Warm air inside a robot's body must not circle back through its cooling fans. Two fans draw air in through slots in the rear cover, seven of 110 × 7 mm opposite each fan, and the space between has to be closed off.

The fans are 120 mm square and 25 mm deep, side by side with centres 130 mm apart, each with a 4 mm dust filter on its outer side. Fixing holes are M4 on a 105 mm square. Behind them is a flat wall with 114 mm openings and matching threads. The plastic cover leans: its inside is 67 mm from that wall 61 mm above the fans' centres, and 77 mm away at 61 mm below. It comes off rearward for service and must not rattle on the part. Both fan leads have to get out upward. 200 a year.

A shallow pan held under the fans by their own screws needs no fixings of its own. Its base lies on the wall, with two 114 mm openings and the 4.5 mm screw holes, and its four sides reach out toward the cover. I make it from 2 mm aluminium 5052-H32, laser-cut and folded; it carries nothing but itself.

Inside it measures 256 × 126 mm at the walls, so the pair of fans, 250 × 120 mm, drops in clear of the bends. The upper side is 65 mm deep and the lower 74 mm, following the cover's lean with roughly 2 to 3 mm to spare, so the cover doesn't touch.

The two end walls are cut aslant, from 65 mm deep at the top to 74 mm at the bottom, so they follow the cover too. Cut square at 65 mm, they would keep the blank simple but leave a wedge that opens to about 12 mm at the lower corners. The two wedges would be open by about 1,600 mm²; the slant leaves 550 mm².

The metal alone still leaks too much. The gap all round the rim is open by about 1,700 mm², and the four corners, where the folded sides stand 5.7 mm apart, by 1,500 mm². That is 3,200 mm² against 10,600 mm² of slots, so nearly a quarter of the air the fans draw would be warm air from the body. With square ends it would be over a quarter.

So aluminium tape closes the four corners, from the base to the rim. For the gap I ask the cover's designer for a soft foam strip, 10 mm wide and 4 mm thick, on the inside of the cover opposite the pan's rim. It makes a frame of 248 × 118 mm inside, centred on the slots and clear of them. It fills the 2 to 3 mm gap and comes off with the cover.

A 24 mm hole in the upper side, 48 mm out and so beyond fans and filters, takes a bushing for the leads. Its 20 mm bore leaves another 300 mm² open round the two 3 mm leads, so it must be packed with soft foam once they are through.

The part in build123d (millimetres):

```python
"""Air duct. A pan under the two wall fans whose sides reach to the rear cover, so that they draw through its vents; y is up and z to the rear."""

from math import cos, radians, sin, tan
from build123d import *

def grid(dx, dy, x=0, y=0):
    """The four corners of a hole pattern."""
    return [(x + i * dx / 2, y + j * dy / 2) for i in (-1, 1) for j in (-1, 1)]


SEAM = 1
WALL = 3
STRIP_Z, STRIP_H = 296, 20
BODY_Z = STRIP_Z + STRIP_H + SEAM / 2
BODY_HALF_W = 285
BODY_HALF_L = 296
BODY_LEAN = 4.5
FAN_XS, FAN_Z = (-100, 30), 560
WAY_D = 24
FRAME_T = 2
FRAME_REAR = 200
FRAME_X = -35
FAN_W = 120
FAN_PITCH = 105
FAN_HOLE = 114
DUCT_T, DUCT_GAP, DUCT_WAY_Z = 2, 2.5, 48
LOW = (Align.CENTER, Align.CENTER, Align.MIN)
CLEAR = {3: 3.4, 4: 4.5, 5: 5.5, 6: 6.6, 8: 9}


def slope(angle):
    return tan(radians(angle))


def window(x0, x1, y0, y1, radius=0, mode=Mode.ADD):
    """A rectangle between two corners."""
    with Locations(((x0 + x1) / 2, (y0 + y1) / 2)):
        if radius:
            return RectangleRounded(abs(x1 - x0), abs(y1 - y0), radius, mode=mode)
        return Rectangle(abs(x1 - x0), abs(y1 - y0), mode=mode)


def circles(points, d, mode=Mode.SUBTRACT):
    with Locations(*points):
        return Circle(d / 2, mode=mode)


def shifted(points, at):
    return [(x + at[0], y + at[1]) for x, y in points]


def aim(point, normal, x=None):
    """A place whose z points along normal."""
    return Plane(point, x or ((0, 1, 0) if abs(normal[0]) > 0.9 else (1, 0, 0)), normal).location


def round_bar(d, z0, z1, mode=Mode.ADD):
    with Locations((0, 0, min(z0, z1))):
        return Cylinder(d / 2, abs(z1 - z0), align=LOW, mode=mode)


def pierce(places, d, depth):
    with Locations(*places):
        round_bar(d, -depth, 0, Mode.SUBTRACT)


def fold(edge, out, up, width, leg, t, r, angle=90):
    """A bend and its leg on a sheet. edge: the middle of the bend's start on its inner face; out: the way off the sheet; up: the way it bends."""
    with BuildPart() as flange:
        with BuildSketch(Plane(edge, out, Vector(out).cross(Vector(up)))):
            with Locations((0, r)):
                Circle(r + t)
                Circle(r, mode=Mode.SUBTRACT)
                Polygon((0, 0), *[(4 * (r + t) * sin(radians(a)), -4 * (r + t) * cos(radians(a))) for a in (0, angle / 2, angle)], align=None, mode=Mode.INTERSECT)
            if leg:
                with Locations(Location((0, r), angle)):
                    window(0, leg, -r - t, -r)
        extrude(amount=width / 2, both=True)
    return flange.part


def body_plan(z, inset=0):
    inset += (z - BODY_Z) * slope(BODY_LEAN)
    return BODY_HALF_W - inset, BODY_HALF_L - inset


FAN_HOLES = grid(FAN_PITCH, FAN_PITCH)
WALL_FANS = [(FRAME_X - x, FAN_Z - STRIP_Z) for x in FAN_XS]
DUCT_FANS = [(x, 0) for x, z in WALL_FANS]
DUCT_HALF_W, DUCT_HALF_H = DUCT_FANS[0][0] + FAN_W / 2 + 1, FAN_W / 2 + 1
DUCT_WAY = aim((0, DUCT_HALF_H + 2 * DUCT_T, DUCT_WAY_Z), (0, 1, 0))

t = DUCT_T
leg = lambda y: round(body_plan(FAN_Z + y, WALL + DUCT_GAP)[1] - FRAME_REAR - FRAME_T - 2 * t)
with BuildPart() as duct:
    with BuildSketch() as base:
        Rectangle(2 * DUCT_HALF_W, 2 * DUCT_HALF_H)
        chamfer(base.vertices(), t)
        circles(DUCT_FANS, FAN_HOLE)
        circles([hole for at in DUCT_FANS for hole in shifted(FAN_HOLES, at)], CLEAR[4])
    extrude(amount=t)
    for way in (-1, 1):
        add(fold((0, way * DUCT_HALF_H, t), (0, way, 0), (0, 0, 1), 2 * (DUCT_HALF_W - t), leg(way * DUCT_HALF_H), t, t))
        add(fold((way * DUCT_HALF_W, 0, t), (way, 0, 0), (0, 0, 1), 2 * (DUCT_HALF_H - t), leg(-DUCT_HALF_H), t, t))
    # The end walls are cut aslant, along the cover's lean; tape closes the four corners
    with BuildSketch(Plane.YZ):
        Polygon(*[(y, leg(y) + 2 * t) for y in (-DUCT_HALF_H, DUCT_HALF_H)], (DUCT_HALF_H, 100), (-DUCT_HALF_H, 100), align=None)
    extrude(amount=2 * DUCT_HALF_W, both=True, mode=Mode.SUBTRACT)
    pierce([DUCT_WAY], WAY_D, t)

result = duct.part
```
